Where a 50 mm square mast meets its fixing plate, the joint needs closing and stiffening from below; 200 masts are built each year. Use the mast's axis and the floor as datum, with y pointing back to the machine. Mast and fixing plate both end 48 mm above the floor. The fixing plate is 8 mm thick, lies between y = 25 and 33, and is 136 mm wide at its foot. The machine's frame begins at y = 33, and the mast is offered up to it from the front. Leaning on the controls bends the mast's foot with about 230 N·m. Shoes and pallet trucks pass close by.

Mast and fixing plate end at the same height, so one flat plate can lie under both and be welded to each. It turns a joint along a single face into a corner held in two planes, and it shuts the tube's open end.

I cut it from 8 mm S235, the same thickness as the fixing plate, so the weld between these two joins equal sections. It is 144 mm wide, 4 mm beyond the fixing plate on each side, which leaves a ledge for a fillet weld. It stops flush at y = 33, so it doesn't foul the frame. In front it reaches 27 mm past the mast, again with room for the weld.

The front corners are cut off at 45° and rounded, because feet and wheels come near them. The underside stays 40 mm above the floor. The shoe has no holes. Nothing on the mast, the fixing plate or the frame would fit them, and three 5 mm holes in each shoe would be 600 a year drilled for nothing.

The model, in OpenSCAD:

```openscad
// Mast shoe. z = 0 is its underside, 40 mm above the floor; x and y are measured from the mast's axis.

$fn = 96;

width = 144;
back = 33;        // y of the straight edge
front = -52;      // y of the edge between the bevels
bevel = 32;       // 45 degree bevels on the front corners
corner = 6;       // corner radius
thickness = 8;

// from a bevel's end to where its corner's arc begins
tangent = corner * tan(22.5);

module outline() {
    hull() {
        translate([-width / 2, 0])
            square([width, back]);
        for (side = [-1, 1]) {
            translate([side * (width / 2 - corner), front + bevel + tangent])
                circle(corner);
            translate([side * (width / 2 - bevel - tangent), front + corner])
                circle(corner);
        }
    }
}

module shoe() {
    linear_extrude(thickness)
        outline();
}

shoe();
```
